- Inner half of a small overload clutch in a prosthetic hand. It carries a gear wheel that may slip, and backs the friction washer beside it.
- Positions run along the shaft from its shoulder. The shoulder is 5.995 mm round and stands 0.3 mm proud of the frame. Beyond it the shaft is a hexagon, 5 mm across flats.
- The wheel has an 8 mm bore and a web from 3.0 to 5.0 mm.
- The friction washer, 15.6 mm outside and 1 mm thick, lies against the web on the shoulder's side. Behind it goes a shim of 8 × 14 mm, nominally 0.2 mm.
- A pressure plate begins at 5.5 mm. Nothing here may touch it.
- Springs press the stack toward the shoulder with 750 N. The washer passes up to 0.45 N m, and the wheel's teeth push sideways with about 320 N.
- Greased. 1,500 a year.

The hub has to pass torque to the shaft, centre a slipping wheel and take 750 N on a very small shoulder. Only the ring between the 5.995 mm round and the hexagon bears, about 6 mm², which makes some 120 MPa. That calls for steel, so I turn it from 42CrMo4 and broach a hexagon of 5.04 mm through it.

A flange of 15.6 mm matches the washer and backs the whole shim. It is 1.5 mm thick. A short neck behind it, 8 mm across, keeps the turning flange 0.6 mm off the frame.

In front, a spigot of 7.96 mm passes through shim, washer and wheel, and gives the wheel 0.04 mm of running play. It ends at 4.9 mm, just inside the wheel's web and 0.6 mm short of the pressure plate, so the plate clamps the wheel and not the hub until wear has brought it 0.6 mm nearer. Worn parts must be changed before that.

The model, in build123d:

```python
"""Clutch hub. z runs along the shaft, whose shoulder is at z = 1.3."""

from build123d import *

RUN = 0.04


def stepped(start, *steps, first=0.0, last=0.0):
    """A turned outline as (diameter, z), from steps (diameter, z of its end); first and last are the end chamfers, negative in a bore."""
    points = []
    for d, end in steps:
        points, start = [*points, (d, start), (d, end)], end
    (d0, z0), (d1, z1) = points[0], points[-1]
    head = [(d0 - 2 * first, z0), (d0, z0 + abs(first))] if first else points[:1]
    tail = [(d1, z1 - abs(last)), (d1 - 2 * last, z1)] if last else points[-1:]
    return [*head, *points[1:-1], *tail]


WHEEL_WEB = (4.3, 6.3)
WHEEL_BORE = 8
CHEEKS = ((-25, -20), (-5, 1))
CLUTCH_D, LINING_T, CLUTCH_HEX, SHIM_T = 15.6, 1, 5, 0.2
CLUTCH_Y = CHEEKS[1][1] + 0.3
SHIM_Y = WHEEL_WEB[0] - LINING_T - SHIM_T
CLUTCH_OUT = stepped(CLUTCH_Y, (8, SHIM_Y - 1.5), (CLUTCH_D, SHIM_Y), (WHEEL_BORE - RUN, WHEEL_WEB[1] - 0.1), last=0.3)
CLUTCH_BORE = stepped(CLUTCH_Y, (CLUTCH_HEX + RUN, WHEEL_WEB[1] - 0.1))


def section(outside, bore=None):
    """Half the section of a turned piece."""
    bore = bore or [(0, outside[0][1]), (0, outside[-1][1])]
    return Plane.XZ * Face(Wire.make_polygon([(d / 2, z) for d, z in [*outside, *bore[::-1]]]))


outside = CLUTCH_OUT
bore = CLUTCH_BORE
flats = CLUTCH_HEX + RUN

with BuildPart() as part:
    revolve(section(outside), Axis.Z)
    with BuildSketch():
        RegularPolygon(flats / 2, 6, major_radius=False)
    extrude(amount=bore[-1][1], mode=Mode.SUBTRACT)

result = part.part
```
